We need the hooked link of a draw latch. It joins a hand lever on a cabinet's side to a keeper on the door, and holds the door against its foam seal. Positions are from the rivet's axis with the latch shut.

The lever is 27.6 mm wide, and its outer face stands 8.3 mm outside the axis. Your part straddles it and must swing through 94° against it. The rivet is 3 mm thick, enters from above and steps down to 2.2 mm at its lower end.

The keeper is 25 mm wide. Its front edge bears 45.7 mm ahead of the axis and level with it. The door's flat side lies 5.4 mm inboard of the axis. When the user swings the claw on, it must come to rest level with the keeper, and the seal's push must keep it hooked without a spring.

The pull reaches 145 N with one latch shut and the handle pulled. Expect wet wiping. 4,000 a year.

The claw is a channel of 1.2 mm stainless 304, stamped and bent, with its web outside and a flank on each side of the lever. Outside it is 31 mm wide, which leaves the lever 0.5 mm a side.

The web starts 9.1 mm ahead of the rivet. If it reached back over the rivet, the lever's outer face would strike it on lifting.

At the front a 25.2 mm wide nose is bent through 115°. With the claw's 12° tilt, its tip leans back 37° from square to the pull. To lift off, the claw would have to draw the door further into the foam, so the foam keeps it hooked.

The flanks run on as toes on both sides of the keeper. They land on the door's side and set the nose level with the keeper's edge.

The nose is weakest at its root, 2.6 mm off the line of pull: 145 x 2.6 / (25.2 x 1.2² / 6) = 62 MPa in bending, against about 210 MPa at yield.

One rivet hole is 3.1 mm and the other 2.3 mm, to suit the stepped rivet.

The model, in build123d:

```python
"""Latch claw, about the rivet's axis, midway between the flanks.

X points back along the web, Y outward and Z down, so the 3.1 mm rivet hole at -Z is the upper one.
It is drawn untilted: with the latch shut it is turned 12 degrees about the rivet, nose inboard.
"""

from math import radians, tan
from build123d import *

LATCH_T = 1.2
CLAW_W = 31
RIVET_D = 3
TENON_D = 2.2
CLAW_WEB = 12
CLAW_REACH = 43.5
CLAW_END = -9.1
CLAW_TOE, TOE_ROOT, FLANK_TOP = (-46, 4.3), -39.5, 9        # the flanks' toes land on the door's side and set the nose level with the keeper
CLAW_SIDE = [(CLAW_END, CLAW_WEB, 0), (CLAW_END, FLANK_TOP, 0), (4.4, 4.8, 2.5), (4.4, -4.7, 3.8),
             (*CLAW_TOE, 1.5), (CLAW_TOE[0], FLANK_TOP, 1), (TOE_ROOT, FLANK_TOP, 0.6), (TOE_ROOT, CLAW_WEB, 0)]
NOSE_W, NOSE_RUNS = CLAW_W - 4 * LATCH_T - 1, (CLAW_REACH + CLAW_END, (115, LATCH_T), 2)


class Round(BasePartObject):
    """A cylinder from z0 to z1, or a cone that narrows toward z1."""

    def __init__(self, d, z0, z1, angle=0, mode=Mode.ADD):
        plane, height = Plane((0, 0, z0), z_dir=(0, 0, z1 - z0)), abs(z1 - z0)
        tip = d / 2 - height * tan(radians(angle))
        super().__init__(Solid.make_cone(d / 2, tip, height, plane) if angle else Solid.make_cylinder(d / 2, height, plane), mode=mode)


class Outline(BaseSketchObject):
    """A polygon of corners (x, y, radius)."""

    def __init__(self, corners):
        with BuildSketch() as outline:
            Polygon(*[c[:2] for c in corners], align=None)
            for x, y, radius in corners:
                if radius:
                    fillet(outline.vertices().sort_by_distance((x, y, 0))[0], radius)
        super().__init__(outline.sketch)


class Strip(BaseSketchObject):
    """Bent sheet seen on edge: straight lengths and (angle, inside radius) in turn, along its middle."""

    def __init__(self, start, heading, runs, t):
        with BuildSketch() as strip:
            with BuildLine():
                for run in runs:
                    if isinstance(run, tuple):
                        start = JernArc(start, Vector(1, 0).rotate(Axis.Z, heading), run[1] + t / 2, run[0]) @ 1
                        heading += run[0]
                    else:
                        start = PolarLine(start, run, heading) @ 1
            trace(line_width=t)
        super().__init__(strip.sketch)


class Channel(BaseSketchObject):
    """A U of sheet by its outside sizes, the web on y = 0, the legs toward +y."""

    def __init__(self, width, legs, t, rotation=0):
        runs = (legs - 2 * t, (90, t), width - 4 * t, (90, t), legs - 2 * t)
        with BuildSketch() as channel:
            Strip(((t - width) / 2, legs), -90, runs, t)
        super().__init__(channel.sketch, rotation)


def latch_channel(width, web, flank, pins):
    """A U with its web's outside at Y = web, its flanks cut to an outline and pierced by (x, y, d)."""
    with BuildPart() as channel:
        with BuildSketch(Plane.ZY):
            with Locations((0, web)):
                Channel(width, 18, LATCH_T, 180 if web > 0 else 0)
        extrude(amount=2 * CLAW_REACH, both=True)
        with BuildSketch():
            Outline(flank)
            for x, y, d in pins:
                with Locations((x, y)):
                    Circle(d / 2, mode=Mode.SUBTRACT)
        extrude(amount=width, both=True, mode=Mode.INTERSECT)
    return channel.part


CLAW_PINS = [(0, 0, TENON_D + 0.1)]

with BuildPart() as claw:
    with BuildSketch():
        Strip((CLAW_END, CLAW_WEB - LATCH_T / 2), 180, NOSE_RUNS, LATCH_T)
    extrude(amount=NOSE_W / 2, both=True)
    add(latch_channel(CLAW_W, CLAW_WEB, CLAW_SIDE, CLAW_PINS))
    Round(RIVET_D + 0.1, 0, -CLAW_W, mode=Mode.SUBTRACT)

result = claw.part
```
